The tiller arm of a tow tug has two 3 mm steel side plates with their inner faces 90 mm apart. Design the piece that joins them along the front and over the top. Measured from the hinge axis, the arm's front lies 30 mm ahead and is to be closed from 78 mm up. At 508 mm the front edge bends 20° forward into the head, which is 60 mm deep and ends 190 mm above the bend, measured along its middle. A body-contact button in a 22.3 mm hole sits on the top, 9 mm ahead of the head's middle. A removable cover closes the back. A 300 N pull on one handle, up to 250 mm from the middle, twists the arm with 75 N m. 120 a year.

Twisting decides the form. Joined to the side plates and closed by the back cover, this piece makes the arm a box of about 93 × 58 mm. In 2 mm sheet, 75 N m then causes only 75,000 / (2 × 93 × 58 × 2) = 3.5 MPa, so thin sheet will do as long as the box is closed.

I use one strip of DC01, 90 mm wide to fit between the side plates, cut by laser and folded twice. The slight fold follows the 20° lean, and the square one turns the strip over the head as its top. Front and top in one piece leave no seam where the user's body meets the head.

The button's 22.3 mm hole is cut in the top. The strip's long edges lie against the side plates, where they are welded. It starts 78 mm above the hinge and leaves the space below open.

The model, in CadQuery:

```python
"""Tiller front."""

import math
import cadquery as cq

SKIN = 2
SHEET = 3
BEND_R = 2.5
BUTTON_HOLE = 22.3  # IEC 60947-5-1 panel hole
ARM_W = 96
ARM_DEEP = 60
WALL_Z = 78
KINK_Z = 513
LEAN = 20
HEAD_H = 190
ARM_IN = ARM_W / 2 - SHEET
BELLY_Y = -9

SIN, COS = math.sin(math.radians(LEAN)), math.cos(math.radians(LEAN))


def on_head(y, high):
    """A point of the leaning head, as (y, z) about the hinge."""
    return y * COS - high * SIN, KINK_Z + y * SIN + high * COS


def kink(y):
    """The point where a face of the arm at y bends into the head, as (y, z)."""
    return y, KINK_Z + y * math.tan(math.radians(LEAN / 2))


def edges_at(*points):
    """Selects the bend edges through points (y, z)."""
    first, second = [cq.selectors.NearestToPointSelector((0, *p)) for p in points]
    return first + second


FRONT_Y = -ARM_DEEP / 2
BACK_Y = FRONT_Y + SKIN

top_outer = on_head(FRONT_Y, HEAD_H)
top_inner = on_head(BACK_Y, HEAD_H - SKIN)
kink_front = kink(FRONT_Y)
kink_back = kink(BACK_Y)

front = (
    cq.Workplane("YZ")
    .polyline(
        [
            on_head(ARM_DEEP / 2, HEAD_H),
            top_outer,
            kink_front,
            (FRONT_Y, WALL_Z),
            (BACK_Y, WALL_Z),
            kink_back,
            top_inner,
            on_head(ARM_DEEP / 2, HEAD_H - SKIN),
        ]
    )
    .close()
    .extrude(ARM_IN, both=True)
    .edges(edges_at(top_outer, kink_back))
    .fillet(BEND_R + SKIN)
    .edges(edges_at(top_inner, kink_front))
    .fillet(BEND_R)
)

head_top = cq.Plane(origin=(0, *on_head(BELLY_Y, HEAD_H)), xDir=(1, 0, 0), normal=(0, -SIN, COS))
button_hole = cq.Workplane(head_top).circle(BUTTON_HOLE / 2).extrude(3 * SKIN / 2, both=True)

result = front.cut(button_hole)
```
